One motor on our welding robot slides sideways to tension its belt. Its four M5 screws pass through a cast wall and need something to screw into on the far side, where no spanner reaches.

Work from the motor's axis and the wall's inner face. The screws lie on a 70 circle, at 45° to the sides, and their ends stand 5 mm past that face. They move with the motor, 1 mm each way. The pocket around them is 64 high and centred; it runs from 34.6 on one side to 31.4 on the other, in the sliding direction, with 6.5 corner radii. The motor goes in with its pulley already on, 42.7 across, and that pulley's flange then turns 6 mm from the wall. The belt pulls about 190 N at peak. It's a dry, closed case. Make 400 a year.

Four loose nuts would turn and drop into the belt case, so one plate carries all four threads. It is 60 × 60 with 6 mm corners. The pocket's top and bottom, 2 mm away, keep it from turning, and it can still move the 1 mm each way that the belt needs.

The thickness is 5 mm. The screws then use the whole thread, six turns of M5, and the pulley's flange still has 1 mm of air.

The 46 mm hole in the middle lets the 42.7 mm pulley through, so motor and pulley go in together.

S235 is ample for threads that only clamp a motor. The plate is laser-cut, tapped in a jig, tumbled and zinc plated, as it stays unpainted.

The part in FreeCAD (millimetres):

```python
"""Nut plate. The motor's axis runs along x, at y = 110.6 and z = 190, and the motor slides along y. The wall's inner face is at x = 68; the plate lies against it, down to x = 63."""

import math
import FreeCAD as App
import Part
from FreeCAD import Vector

ELBOW_OFFSET = 190


def polar(r, angle, at):
    return at[0] + r * math.cos(math.radians(angle)), at[1] + r * math.sin(math.radians(angle))


def ring(pcd, count, start, at):
    return [polar(pcd / 2, start + 360 * k / count, at) for k in range(count)]


SERVO60_PCD = 70
SERVO60_M = 5

J4_BELT = (5, 77, 25, 40)  # pitch; teeth of the belt and its two pulleys


def span(belt):
    """The distance between the pulleys at which the belt is taut."""
    pitch, teeth, driver, driven = belt
    r1, r2 = driver * pitch / math.tau, driven * pitch / math.tau
    a = 0
    for _ in range(6):
        distance = (pitch * teeth - r1 * (math.pi + 2 * a) - r2 * (math.pi - 2 * a)) / (2 * math.cos(a))
        a = math.asin((r1 - r2) / distance)
    return distance


BELT_FLOOR = 68
J4_MOTOR_AT = (span(J4_BELT), ELBOW_OFFSET)

NUT_PLATE_T = 5
NUT_PLATE_SIZE = 60
NUT_PLATE_R = 6
NUT_PLATE_BORE = 46

x0 = BELT_FLOOR - NUT_PLATE_T
y, z = J4_MOTOR_AT

plate = Part.makeBox(NUT_PLATE_T, NUT_PLATE_SIZE, NUT_PLATE_SIZE,
                     Vector(x0, y - NUT_PLATE_SIZE / 2, z - NUT_PLATE_SIZE / 2))
plate = plate.makeFillet(NUT_PLATE_R, [e for e in plate.Edges if abs(e.BoundBox.XLength - NUT_PLATE_T) < 0.01])


def bore(d, at):
    """A cylinder along x, right through the plate."""
    return Part.makeCylinder(d / 2, NUT_PLATE_T + 2, Vector(x0 - 1, *at), Vector(1, 0, 0))


# motor screws
holes = [bore(SERVO60_M, at) for at in ring(SERVO60_PCD, 4, 45, J4_MOTOR_AT)]

result = plate.cut([bore(NUT_PLATE_BORE, J4_MOTOR_AT)] + holes)
Part.show(result)
```
